- Lets the wearer bend the little finger of a passive cosmetic hand and keeps it in that pose.
- Datum: the centre of the wrist block's lower face; z toward the fingertips, palm toward -y.
- Foot: glued upright into a blind hole in the block at (-10.5, -0.9), from z = 11 to the block's top at z = 17.
- Finger: its middle runs through (-38, -3, 92), (-39, -8, 122) and (-36, -13, 137), and it closes just above z = 144. At z = 137 it is 12 x 11.5 mm outside, with a 1.8 mm skin.
- Foam is cast round the wire.
- The wearer's other hand should bend the finger with less than 10 N at its end.
- Damp from sweat is possible.
- 400 a year.

The finger has to yield to a light push and then stay put, so the wire must bend plastically. Soft 304 stainless does that and does not rust in damp foam.

I take 2 mm wire. Its plastic section modulus is 2³ / 6 = 1.33 mm³, and at a yield of about 250 MPa it bends at 0.33 N m. From the finger's root to the wire's end is 46 mm, so that takes about 7 N, before what foam and skin add.

The wire leaves the block straight for almost 7 mm, so the foot can be pushed squarely into its hole. It then leans out to the finger and follows its middle through two more bends. All three are between 15° and 23° with a 6 mm radius, so one bending tool makes them. The outer fibres stretch by 1/6, which soft 304 takes easily.

It ends at z = 137, which leaves at least 7 mm of foam and skin ahead of the cut end.

CAD program (CadQuery, mm):

```python
"""Little wire."""

from math import cos, radians, sin, tan
import cadquery as cq


def polar(radius, angle, about=(0, 0)):
    return about[0] + radius * cos(radians(angle)), about[1] + radius * sin(radians(angle))


PASSIVE_ROWS = (
    ((0, -27, 27, -20, 20, 0), (14, -30, 29, -21, 20, 0), (33, -37, 38, -24, 19, 0), (57, -44, 36, -24, 17, 6), (78, -47, 28, -19, 15, 4)),
    (((-38, -3, 92, 15, 23), (-40, -5, 108, 14, 14.5), (-39, -8, 122, 13, 13.5), (-36, -13, 137, 12, 11.5), (-34, -16, 144, 8.5, 8)),
     ((-22, -2, 99, 15, 25), (-22, -3, 116, 14, 14.5), (-22, -6, 135, 13.5, 14), (-20, -13, 156, 13, 12), (-19, -18, 166, 9, 8.5)),
     ((-4, -2, 105, 17, 25), (-5, -2, 121, 15.5, 16), (-5, -5, 140, 14.5, 15), (-3, -13, 164, 13.5, 12.5), (-1, -18, 174, 9.5, 9)),
     ((16, -2, 101, 18, 24), (17, -3, 119, 15.5, 16), (17, -6, 136, 14, 14.5), (19, -12, 155, 13.5, 12.5), (20, -17, 165, 9.5, 9))),
    ((37, -16, 64, 28, 29), (39, -21, 84, 18, 19), (38, -25, 102, 17.5, 18), (38, -28, 116, 14, 13), (39, -30, 124, 8, 7)))
BLOCK_H = 17
WIRE_D = 2
WIRE_BEND = 6
WIRE_SEAT = 6
WIRE_FEET = [polar(10.5, a) for a in (185, 135, 90, 45, -15)]
WIRE_ROUTES = [[(*foot, BLOCK_H - WIRE_SEAT), (*foot, BLOCK_H + 8), rows[0][:3], rows[2][:3], rows[3][:3]]
               for foot, rows in zip(WIRE_FEET, (*PASSIVE_ROWS[1], PASSIVE_ROWS[2]))]


def wire_path(route):
    points, edges = [cq.Vector(*point) for point in route], []
    start = points[0]
    for before, here, after in zip(points, points[1:], points[2:]):
        a, b = (before - here).normalized(), (after - here).normalized()
        half = a.getAngle(b) / 2
        enter, leave = here + a * (WIRE_BEND / tan(half)), here + b * (WIRE_BEND / tan(half))
        middle = here + (a + b).normalized() * (WIRE_BEND / sin(half) - WIRE_BEND)
        edges += [cq.Edge.makeLine(start, enter), cq.Edge.makeThreePointArc(enter, middle, leave)]
        start = leave
    return cq.Wire.assembleEdges([*edges, cq.Edge.makeLine(start, points[-1])])


def finger_wire(k):
    route = WIRE_ROUTES[k]
    return cq.Workplane("XY", origin=route[0]).circle(WIRE_D / 2).sweep(wire_path(route))


result = finger_wire(0)
```
